Two parallel shafts in a robot's wrist, 105 mm apart, are linked 1:1 by a toothed belt, HTD 5M, 340 mm long and 9 mm wide. A roller on the belt's back tensions it. Both shafts carry the same pulley, which is this part. Each shaft end is 12 mm across and 14.5 mm long from its shoulder, with a 4 × 4 × 10 mm key centred at 7.5 mm and an M4 thread in its end. The belt runs from 3 to 12 mm beyond the shoulder and must not wander off. A cover leaves 19 mm above the shoulder. It must bear peaks of 3.3 Nm, reversing, at up to 5,500 rpm. Two such belts make four pulleys a robot, 1,600 a year.

The belt's length sets the teeth. With 26 the loop needs 2 × 105 + 26 × 5 = 340 mm, exactly the belt, which leaves nothing for fitting or tension. With 24 it needs 330 mm, and the roller takes up the other 10.

Each pulley has only one flange, 40.4 mm across, level with the belt's back. Turned over on the second shaft, the same part guards the other edge, and the two flanges stand 10 mm apart for a 9 mm belt. So one part serves all four places, and the belt goes on before the second pulley.

It is turned from 7075-T6, light for fast reversals and hard enough for the teeth; the grooves are milled and the keyway broached. The belt pulls with 3.3 / 0.019 = 173 N at the peak.

At 15 mm it is 0.5 mm longer than the shaft end, so a washer and screw clamp it against the shoulder.

The model, in CadQuery:

```python
"""Wrist pulley."""

import math
import cadquery as cq


def polar(r, angle):
    return r * math.cos(math.radians(angle)), r * math.sin(math.radians(angle))


EDGE = 0.4  # chamfer on turned edges
KEY_W, KEY_SUNK = 4, 2.5
PULLEY_BORE = 12
BELT_PITCH = 5
GROOVE_R, GROOVE_DEPTH, GROOVE_FLARE, TOOTH_TIP_R = 1.6, 2.2, 6, 0.48  # HTD 5M
WRIST_TEETH = 24
WRIST_PULLEY_D = round(WRIST_TEETH * BELT_PITCH / math.pi - 1.14, 2)
HUB_D, FLANGE_D = 19, 40.4
FLANGE_LOW, LOW, HIGH, TOP = 1, 2.5, 14, 15


def turned_piece():
    hub, flange, rim, bore = HUB_D / 2, FLANGE_D / 2, WRIST_PULLEY_D / 2, PULLEY_BORE / 2
    points = [
        (hub - EDGE, 0),
        (hub, EDGE),
        (hub, FLANGE_LOW),
        (flange - EDGE, FLANGE_LOW),
        (flange, FLANGE_LOW + EDGE),
        (flange, LOW - EDGE),
        (flange - EDGE, LOW),
        (rim, LOW),
        (rim, HIGH - EDGE),
        (rim - EDGE, HIGH),
        (hub, HIGH),
        (hub, TOP - EDGE),
        (hub - EDGE, TOP),
        (bore + EDGE, TOP),
        (bore, TOP - EDGE),
        (bore, EDGE),
        (bore + EDGE, 0),
    ]
    return cq.Workplane("XZ").polyline(points).close().revolve(360, (0, 0), (0, 1))


def toothed_wheel(height):
    """HTD grooves: a round bottom, flared flanks and rounded tips."""
    r = WRIST_PULLEY_D / 2
    foot_x, foot_y = polar(GROOVE_R, 90 + GROOVE_FLARE)
    flank_x, flank_y = polar(GROOVE_DEPTH, GROOVE_FLARE)
    mouth_x, mouth_y = foot_x + flank_x, foot_y + flank_y
    groove = (
        cq.Workplane("XY")
        .moveTo(foot_x, foot_y)
        .threePointArc((-GROOVE_R, 0), (foot_x, -foot_y))
        .lineTo(mouth_x, -mouth_y)
        .lineTo(mouth_x, mouth_y)
        .close()
        .extrude(height)
        .val()
    )
    grooves = (
        cq.Workplane("XY")
        .polarArray(r - GROOVE_DEPTH + GROOVE_R, 0, 360, WRIST_TEETH)
        .eachpoint(lambda loc: groove.moved(loc))
    )
    return (
        cq.Workplane("XY")
        .circle(r)
        .extrude(height)
        .cut(grooves)
        .edges("|Z")
        .filter(lambda e: math.hypot(e.Center().x, e.Center().y) > r - 0.01)
        .fillet(TOOTH_TIP_R)
    )


tooth_gaps = (
    cq.Workplane("XY")
    .circle(WRIST_PULLEY_D / 2 + 1)
    .extrude(HIGH - LOW)
    .cut(toothed_wheel(HIGH - LOW))
    .translate((0, 0, LOW))
)

keyway_top = round(PULLEY_BORE / 2 + KEY_W - KEY_SUNK + 0.3, 2)
keyway = cq.Workplane("XY").box(keyway_top, KEY_W + 0.02, TOP, centered=(False, True, False))

result = turned_piece().cut(tooth_gaps).cut(keyway)
```
